This tub is the lower part of a robot vacuum cleaner's lift-out bin and holds at least 0.3 litres of dirt (0.1 kg). From the robot's centre and floor, y rearward: air enters upward through a 70 x 12 mm opening at y = 14, sealed by foam at z = 15.2. Filtered air leaves downward, sealed at z = 36.7, through a crescent between two 36 mm arcs centred at y = 75 and y = 86. The fan fills the space below that, behind y = 28.

The well leaves x ±90 and y -25.5 to 64, but only y -17 to 56 on the centre line. The wheels cut it to x ±71 at y = 11, narrowing to ±52.5 at y = 26 and ±50.5 behind y = 30; above z = 60 it widens to 191 x 99 mm. Sprung noses 7 mm wide reach in to x = ±49.7 at y = 42, z = 42. A filter frame lies at z = 61.6. The lid has 5 mm wide snap windows, front and rear, at x = ±42, z = 65. A hinged flap closes the inlet. Make 50,000 yearly.

The tub needs volume, two sealed openings and snaps that survive daily use. PP suits the snaps because it flexes without cracking, and its milky wall shows the filling level. Injection moulding gives 1.2 mm walls.

The floor drops to z = 15.2 in front and steps up to 36.7 over the fan. The deep part gives about 7,100 mm² x 45 mm, and with the shelf the tub holds about 0.35 litres. The inlet duct rises to z = 30, so about the first 80 ml of settled dirt lie below its mouth; above that the flap keeps them in. Two ribs beside it carry the flap's straps.

A curved 1 mm wall separates the dirt from the clean-air shaft and ends level with the filter's ledge. Four barbs, 0.6 mm proud, snap into the lid; they slope 25° for closing and 45° for opening.

A 0.5 mm barb on each flank passes under the sprung noses. These barbs would lock the tub in a mould that opens vertically, so there is a slide on each side.

CAD program (build123d, mm):

```python
"""Bin tub."""

import math
from build123d import *

DRAFT = 1
RIB_DRAFT = 0.6
LID_HALF = [(0, -60, -39), (29, -20, 10), (65, 3, 30), (53, 25, 41), (22, 60, 8), (0, 80, -20)]
TUB_HALF = [(0, -60, -43.5), (29, -19.5, 5.5), (69, -2, 20), (83, 1.5, 6.5), (75.5, 16.3, -7.8), (56, 30, -6), (42, 54, 8), (22, 60, 3.5), (0, 80, -24.5)]
CRESCENT_HALF = [(0, 75, 37.5), (31, 57, 2), (25.5, 57, 3), (0, 86, -35.5)]
PORT_HALF = [(0, 75, 36), (24, 53, 4), (0, 86, -36)]  # clean-air outlet
LID_TOP = 70
BIN_WALL = 1.2
LID_THICK = 1.5
BARB, BARB_W, BARB_X, BARB_Z = 0.6, 4, 42, 65  # four barbs on the tub snap into windows in the lid's skirt
CATCH_Y = 42
CATCH_Z = 41.5
CATCH_W = 8
CATCH_BITE = 0.5
TRAY, TUB_FOOT, TUB_STEP, TUB_STEP_Y = 60.4, 15.2, 36.7, 28  # undersides of the tub's three levels
MOUTH = (70, 12, 4)
MOUTH_Y = 14
DUCT_TOP = 30
STRAP_X = 22
STRAP_FREE = 3
STRAP_WELD = 5
FAN_Y = 80
HOOD_HALF = [(0, 75, 41), (27, 55, 8), (0, FAN_Y, 25.5)]
SIDES = (1, -1)


def sin(angle):
    return math.sin(math.radians(angle))


def cos(angle):
    return math.cos(math.radians(angle))


def tan(angle):
    return math.tan(math.radians(angle))


def both_sides(half):
    """A symmetric outline from its +x half."""
    return half + [(-x, y, r) for x, y, r in reversed(half) if x]


def pairs(points):
    return [(side * x, y) for x, y in points for side in SIDES]


def oblong(length, width, r, x=0, y=0):
    if 2 * r >= min(length, width):
        dx, dy = max(length - width, 0) / 2, max(width - length, 0) / 2
        return [(x - dx, y - dy, r), (x + dx, y + dy, r)]
    return [(x + i * (length / 2 - r), y + j * (width / 2 - r), r) for i, j in ((1, -1), (1, 1), (-1, 1), (-1, -1))]


def bow(x, y, r, start, end, thick):
    """The outline of a curved rib with round ends."""
    tip = [(x + r * cos(a), y + r * sin(a), thick / 2) for a in (start, end)]
    return [tip[0], (x, y, r + thick / 2), tip[1], (x, y, thick / 2 - r)]


def arc_angles(outline):
    """For each circle: where the outline's normal points as it arrives, and how far it turns there."""
    normals = []
    for (x0, y0, r0), (x1, y1, r1) in zip(outline, outline[1:] + outline[:1]):
        lean = (r0 - r1) / math.hypot(x1 - x0, y1 - y0)
        normals.append(math.degrees(math.atan2(y1 - y0, x1 - x0) - math.acos(round(lean) if abs(abs(lean) - 1) < 1e-9 else lean)))
    return [(a, (b - a) % 360 if r > 0 else -((a - b) % 360)) for (_, _, r), a, b in zip(outline, normals[-1:] + normals, normals)]


def plan(outline, grow=0, z=0):
    """The outline as a face at height z, grown outward."""
    arcs = [[Vector(x + (r + grow) * cos(a + turn * k), y + (r + grow) * sin(a + turn * k), z) for k in (0, 0.5, 1)]
            for (x, y, r), (a, turn) in zip(outline, arc_angles(outline))]
    edges = []
    for arc, following in zip(arcs, arcs[1:] + arcs[:1]):
        edges.append(Edge.make_three_point_arc(*arc))
        if (arc[2] - following[0]).length > 1e-6:
            edges.append(Edge.make_line(arc[2], following[0]))
    return Face(Wire(edges))


def drafted(outline, start, end, grow=0, draft=DRAFT):
    """The outline extruded from height start to end, narrowing by the draft as it goes."""
    faces = plan(outline, grow, start), plan(outline, grow - abs(end - start) * tan(draft), end)
    return Solid.make_loft([face.outer_wire() for face in faces], ruled=True)


class Block(BasePartObject):
    """A drafted extrusion of an outline."""

    def __init__(self, outline, start, end, grow=0, draft=DRAFT, mode=Mode.ADD):
        super().__init__(drafted(outline, start, end, grow, draft), mode=mode)


LID, TUB, CRESCENT, PORT, HOOD = map(both_sides, (LID_HALF, TUB_HALF, CRESCENT_HALF, PORT_HALF, HOOD_HALF))
INLET = oblong(*MOUTH, 0, MOUTH_Y)
LEDGE = TRAY + BIN_WALL
TUB_TOP = LID_TOP - LID_THICK
TUB_RIM = -BIN_WALL - 0.1  # outside of the tub's rim, from the lid's outline
CATCH_X = TUB_HALF[6][0] + TUB_HALF[6][2] - (LEDGE - CATCH_Z) * tan(DRAFT)  # the tub's flank
STRAP_ROOT = -MOUTH[1] / 2 - BIN_WALL - STRAP_FREE


def tub_body(grow):
    """The tub under its tray, stepped over the fan, grown outward."""
    step = drafted(oblong(220, 100, 5, 0, TUB_STEP_Y + 50), TUB_STEP - grow, 0, -grow, -DRAFT)
    return drafted(TUB, TRAY + BIN_WALL, TUB_FOOT - grow, grow) - step


def catch_ramps(profile, width):
    """A barb on each flank of the tub, from its section about a point on the flank at height CATCH_Z."""
    faces = [Face(Wire.make_polygon([(side * (CATCH_X + x), CATCH_Y - width / 2, CATCH_Z + z) for x, z in profile])) for side in SIDES]
    return [Solid.extrude(face, (0, width, 0)) for face in faces]


x, y, r = CRESCENT_HALF[0]
with BuildPart() as tub:
    # barbs for the lid: 25 degrees on, 45 off
    Block(LID, BARB_Z, BARB_Z + 1.5, TUB_RIM + BARB, 25)
    Block(LID, BARB_Z, BARB_Z - 0.7, TUB_RIM + BARB, 45)
    with BuildSketch(Plane.XY.offset(TRAY)):
        with Locations(*pairs([(BARB_X, 20)])):
            Rectangle(BARB_W, 120)
    extrude(amount=LID_TOP - TRAY, mode=Mode.INTERSECT)
    for end in (TRAY, TUB_TOP):
        Block(LID, BARB_Z, end, TUB_RIM)
    add(tub_body(0))
    add(catch_ramps([(-0.1, -2.3), (CATCH_BITE, -1), (CATCH_BITE, -0.2), (-0.1, 0.22)], CATCH_W - 2))
    Block(LID, TUB_TOP, LEDGE, TUB_RIM - BIN_WALL, mode=Mode.SUBTRACT)
    add(tub_body(-BIN_WALL), mode=Mode.SUBTRACT)
    # curved wall between the dirt and the clean-air shaft
    add(drafted(bow(x, y, r + 1.2, 195, 345, 1), LEDGE, TUB_STEP + BIN_WALL / 2, draft=-RIB_DRAFT) & tub_body(-BIN_WALL / 2))
    Block(PORT, TUB_STEP, TUB_STEP + BIN_WALL, draft=0, mode=Mode.SUBTRACT)
    # inlet duct, and two ribs for the flap's straps
    Block(INLET, TUB_FOOT + BIN_WALL, DUCT_TOP, BIN_WALL)
    with Locations(*pairs([(STRAP_X, MOUTH_Y + STRAP_ROOT + (STRAP_FREE - STRAP_WELD) / 2)])):
        Block(oblong(1.6, STRAP_FREE + STRAP_WELD + 1.4, 0.5), DUCT_TOP, TUB_FOOT + BIN_WALL, draft=-DRAFT)
    Block(INLET, TUB_FOOT, DUCT_TOP, mode=Mode.SUBTRACT)

result = tub.part
```
